A battle toy must notice a light shot from any horizontal direction with a single sensor, and this part closes the top of the sensor's clear tube and turns the light down. With the tube's foot as zero, its top edge is at 4.2 mm, where it measures 10.5 mm outside and 8.4 mm inside, and the sensor's lens lies on the axis at −3.0 mm. Level light can enter between 0.4 and 4.2 mm. It is the highest point of the toy and gets touched and knocked; build rate 100,000 a year.

A plain 45° cone would send level light straight down, and only the strip as wide as the lens would count. So the underside is a parabola with a horizontal axis and a focal length of 1.95 mm, turned about the vertical axis. Its focus is the sensor's lens, and it gathers level light from every side between about 1.5 and 3.9 mm above the tube's foot.

The piece is ABS from a polished mould, then mirror coated except on the glue seat. A short spigot, 8.3 mm across, centres it in the tube with 0.05 mm of room all round, and the rim rests on the tube's edge.

The top is dished to follow the mirror. Left flat, the centre would be 4.2 mm thick and could sink as it cools, which would spoil the mirror. The tip is blunt, and the upper rim is rounded for fingers.

CAD program (OpenSCAD, mm):

```openscad
// Reflector. The tube's lid, which sinks to a cone. Its mirrored underside is a parabola, which turns level light from any side onto the sensor's lens.

$fn = 96;

DRAFT = 0.6;
GLUE_PLAY = 0.1;
RECEIVER_R = 5.3;
RECEIVER_H = 5.2;
RECEIVER_TIP = 1.0;
RECEIVER_T = 1.05;
RECEIVER_TUBE_H = 4.2;
// heights above the receiver's foot: the sensor's lens, and the point that the mirror runs to
MIRROR_FOCUS = -3;
MIRROR_APEX = 0.9;

h = RECEIVER_H;
reach = MIRROR_APEX - MIRROR_FOCUS;
rim = RECEIVER_R - RECEIVER_TUBE_H * tan(DRAFT);
spigot = rim - RECEIVER_T - GLUE_PLAY / 2;
mirror_line = [for (x = [0.7, 2.3, spigot]) [x, MIRROR_FOCUS + sqrt(reach * (reach + 2 * x))]];

// Points of the arc from a through b to c, without c itself.
function arc(a, b, c, steps = 32) =
    let (
        u = b - a,
        v = c - a,
        centre = a + [v.y * (u * u) - u.y * (v * v), u.x * (v * v) - v.x * (u * u)] / (2 * cross(u, v)),
        p = a - centre,
        q = c - centre,
        sweep = atan2(cross(p, q), p * q)
    )
    [
        a,
        for (i = [1 : steps - 1])
            let (t = sweep * i / steps)
            centre + [p.x * cos(t) - p.y * sin(t), p.x * sin(t) + p.y * cos(t)]
    ];

module reflector() {
    rotate_extrude()
        polygon(concat(
            [mirror_line[2], [spigot, RECEIVER_TUBE_H], [rim, RECEIVER_TUBE_H]],
            arc([rim - 0.02, h - 0.35], [rim - 0.13, h - 0.1], [rim - 0.4, h]),
            arc([rim - 0.4, h], [2, h - 0.9], [0.2, RECEIVER_TIP + 1.8]),
            [[0.2, RECEIVER_TIP + 1.8], [0, RECEIVER_TIP + 1.8]],
            arc([0, RECEIVER_TIP], [0.45, RECEIVER_TIP + 0.16], mirror_line[0]),
            arc(mirror_line[0], mirror_line[1], mirror_line[2])
        ));
}

reflector();
```
